A pump needs a permanent label for its electrical and hydraulic ratings, readable after years of damp and hosing. It sits on the outside of a cast leg, a cylinder of 98 mm radius that is 93 mm wide across its chord and 154 mm high. Two grooved pins with 4.4 mm heads fix it, driven into 2.5 mm holes that lie 12° to either side of the leg's centreline and 80 mm above its foot; 6,000 are needed a year.

The label carries no load, so what matters is that it stays legible and lies flat on the leg. Stainless 304 of 0.5 mm needs no coating, and one press stroke pierces and blanks it. It is then curved to the leg's 98 mm radius, so the pins do not have to pull it into shape and its edges do not stand off.

A face 52 mm wide and 74 mm high gives room for the data and stays well inside the leg's edges. A blank plate would not do its job, and ink alone would wear off under the hose, so the data are etched into the steel, 0.05 mm deep, while the blank is still flat. Etching takes no heat, and so leaves no tint on the steel that could rust. Four lines above the pins give flow, head, greatest pressure and speed; four below give power, supply, and the current at each voltage. In letters 4 mm high the longest line takes about 38 mm of the 52. The program lists the eight lines in a comment, and leaves their shallow relief out of the solid. The pins are 2 × 98 × sin 12° = 40.8 mm apart, which leaves more than 5 mm from each hole's centre to the edge. The holes are 3 mm. That gives the 2.5 mm pins some play for drilling errors in the casting, and the 4.4 mm heads still cover them. Corners of 3 mm radius do not catch a cleaning cloth or a hand.

The part in OpenSCAD (millimetres):

```openscad
// Rating plate. Curved to the leg; the origin lies on the axis of the leg's
// 98 mm cylinder, level with the pins, 80 mm above the leg's foot. z points up.
//
// Marking, not modelled: etched 0.05 deep into the outer face of the flat blank,
// in letters 4 high, lines 7 apart, centred.
// Above the pins: 21 m3/h | 69 m | max. 16 bar | 2920 rpm
// Below the pins: 7.5 kW | 3 ~ 50 Hz IP55 | 400 V D 14.2 A | 690 V Y 8.2 A

$fn = 360;

LEG_OUT_R = 98;
LEG_ANGLE = 28.5;
LABEL = [52, 74, 0.5];
LABEL_CORNER_R = 3;
LABEL_PIN_ANGLE = 12;
LABEL_HOLE = 3;
eps = 0.5;

// A piece of a ring, between two radii and two angles.
module sector(inner, outer, start, end, height) {
    rotate([0, 0, start])
        rotate_extrude(angle = end - start)
            translate([inner, -height / 2])
                square([outer - inner, height]);
}

module rounded_rectangle(width, height, r) {
    offset(r = r)
        square([width - 2 * r, height - 2 * r], center = true);
}

module label_pins() {
    for (hand = [-1, 1])
        rotate([0, 0, hand * LABEL_PIN_ANGLE])
            translate([LEG_OUT_R - eps, 0, 0])
                rotate([0, 90, 0])
                    cylinder(h = LABEL[2] + 2 * eps, d = LABEL_HOLE);
}

module plate() {
    difference() {
        intersection() {
            sector(LEG_OUT_R, LEG_OUT_R + LABEL[2], -LEG_ANGLE, LEG_ANGLE, 2 * LABEL[1]);
            rotate([90, 0, 90])
                linear_extrude(height = 2 * LEG_OUT_R)
                    rounded_rectangle(LABEL[0], LABEL[1], LABEL_CORNER_R);
        }
        label_pins();
    }
}

plate();
```
